A can and bottle opener that folds into the rear of a pocket tool's handle. Datum: its pivot, tip toward +x, the handle's floor on the +y side when shut.

- Post Ø4.97; 2.1 mm of width is free in the stack.
- Shut, it leans 6° toward the floor. A window in the floor is open from 20 to 43 mm ahead of the pivot.
- It opens through 188°. A spring tongue, 1 mm thick, rests 5 mm from the pivot axis at both ends of travel and can lift 0.5 mm between.
- Open, the tongue's end lies 1.6 mm past the pivot toward the tip and must stop the tool.
- The handle's open rim lies 8.5 mm from the pivot on the -y side. A notch bares the tool from 12 to 30 mm for a fingernail.
- Lifts crown caps with 100 N at the skirt, cuts can lids, strips wire.
- Wet, with food acids; 300,000 a year.

All the work is done by an outline, so this is a flat blank: 2 mm 420 stainless, reamed, hardened to 52 HRC and ground only at its two edges.

The hook's lip goes under a cap's skirt while the claw, 8 mm further out, bears on the top. With 100 N on the lip, the arm is most loaded where it is 1.6 mm deep: 100 × 3.4 / 0.84 = about 400 MPa. The claw's lower edge is bevelled at 35° to cut lids. A small notch behind the hook, bevelled at 50°, strips wire.

The tang has a 5.5 mm radius with two flats at 5 mm. The tongue rests on a flat when the tool is shut or open, and the radius lifts it 0.5 mm between. A shoulder beside the second flat meets the tongue's end.

The nail lug ends 0.8 mm under the rim, inside the notch, and is hooked so that a nail holds.

The part in FreeCAD (millimetres):

```python
"""Opener."""

import FreeCAD as App
import Part
from FreeCAD import Vector
from math import cos, hypot, radians, sin, tan

THROUGH = 18  # length of a cut that runs right through
REAR_Y = 8.5
PLAY = 0.1
TOOL_BORE = 5.1
SHEET = 1
FLOOR = 15.7
BRIDGE_BACK = 11
TONGUE_L = 13.2
TONGUE_ANGLE = 6
TOOL_T = 2
CAM_R = 5.5
CAM_FLAT = 5
SPINE = -6
TOOL_SWING = 182 + TONGUE_ANGLE  # an open tool stands 2 degrees past straight, so that a push holds it on its stop
SHOULDER = TONGUE_L + PLAY / 2 - BRIDGE_BACK * cos(radians(TONGUE_ANGLE)) - (FLOOR - SHEET - REAR_Y) * sin(radians(TONGUE_ANGLE))
TOOL_NECK, TOOL_STOP = [(3.6, CAM_FLAT, 2), (0, CAM_FLAT)], [(0, -CAM_FLAT), (SHOULDER, -CAM_FLAT), (SHOULDER, -6.3, 0.2)]
LUG, LUG_FOOT, LUG_SUNK = [(-4.5, 0.5, 2), (0, 0, 0.6), (0, 1.4, 0.6), (-1.6, 1.8, 1)], -8, 0.8  # a hook for the nail


def lug(x, down_to=SPINE):
    """The corners of a nail lug that ends at x, just under the rim of the handle."""
    top = (LUG_SUNK - REAR_Y - x * sin(radians(TONGUE_ANGLE))) / cos(radians(TONGUE_ANGLE))
    return [(x + LUG_FOOT, SPINE, 3), *((x + dx, top + dy, r) for dx, dy, r in LUG), (x + LUG[-1][0], down_to, 0.9)]


CAN_EDGE, STRIP_EDGE = [(39, 0), (31, -2.2)], [(20.2, 1), (18.2, 2.6)]
OPENER_OUTLINE = [*lug(25), (35.5, SPINE, 6), *CAN_EDGE, (28, -3, 3), (24.4, -1, 3), (25.3, 4.4, 2.5), (28.6, 4.7, 3), (30.7, 4.1, 0.25),
                  (29, 6.3, 3), (24, 5.9, 8), (21.4, 4.6, 0.4), (22.2, 3.3), *STRIP_EDGE, (9, 3.4, 5)]
OPENER_BEVELS = [(CAN_EDGE, 0.05, 35), (STRIP_EDGE, 0.05, 50)]


def outline(corners):
    """A closed outline through corners (x, y) or (x, y, radius)."""
    spots = [Vector(c[0], c[1], 0) for c in corners]
    bends = []
    for i, corner in enumerate(corners):
        spot = spots[i]
        radius = corner[2] if len(corner) > 2 else 0
        if not radius:
            bends.append((spot,))
            continue
        back = (spots[i - 1] - spot).normalize()
        ahead = (spots[(i + 1) % len(spots)] - spot).normalize()
        half = back.getAngle(ahead) / 2
        start = spot + back * (radius / tan(half))
        middle = spot + (back + ahead).normalize() * (radius / sin(half) - radius)
        end = spot + ahead * (radius / tan(half))
        bends.append((start, middle, end))
    edges = []
    for i, bend in enumerate(bends):
        edges.append(Part.LineSegment(bends[i - 1][-1], bend[0]).toShape())
        if len(bend) == 3:
            edges.append(Part.Arc(*bend).toShape())
    return Part.Wire(edges)


def turned(corners, angle):
    c, s = cos(radians(angle)), sin(radians(angle))
    return [(x * c - y * s, x * s + y * c, *radius) for x, y, *radius in corners]


def cam(radius, flat, *angles):
    """A round tang with a flat toward each of these directions."""
    tang = Part.makeCylinder(radius, TOOL_T)
    for angle in angles:
        side = Part.makeBox(THROUGH, 2 * radius, TOOL_T, Vector(flat, -radius, 0))
        side.rotate(Vector(0, 0, 0), Vector(0, 0, 1), angle)
        tang = tang.cut(side)
    return tang


def bevel(edge, z, angle, past=0.5):
    """The wedge that the grinding wheel takes off."""
    run, rise = THROUGH * cos(radians(angle)), THROUGH * sin(radians(angle))
    (x0, y0), (x1, y1) = edge
    dx, dy = x1 - x0, y1 - y0
    length = hypot(dx, dy)
    profile = [(-past, z - past * rise / run), (run, z + rise), (-past, z + THROUGH)]
    points = [Vector(x0 - dy / length * u, y0 + dx / length * u, v) for u, v in profile]
    return Part.Face(Part.makePolygon(points + points[:1])).extrude(Vector(dx, dy, 0))


def tool_blank(corners, shut=0, past=TOOL_SWING - 180):
    """A small tool on its cam: the back spring lies on one flat when it is shut, and on the other when it is open.
    shut and past turn these flats from the tool's axis."""
    profile = outline(turned(TOOL_NECK, shut) + turned(TOOL_STOP, past) + corners)
    blade = Part.Face(profile).extrude(Vector(0, 0, TOOL_T))
    return cam(CAM_R, CAM_FLAT, 90 + shut, past - 90).fuse(blade).removeSplitter()


part = tool_blank(OPENER_OUTLINE)
part = part.cut(Part.makeCylinder(TOOL_BORE / 2, TOOL_T))
for each in OPENER_BEVELS:
    part = part.cut(bevel(*each))

result = part.removeSplitter()
Part.show(result)
```
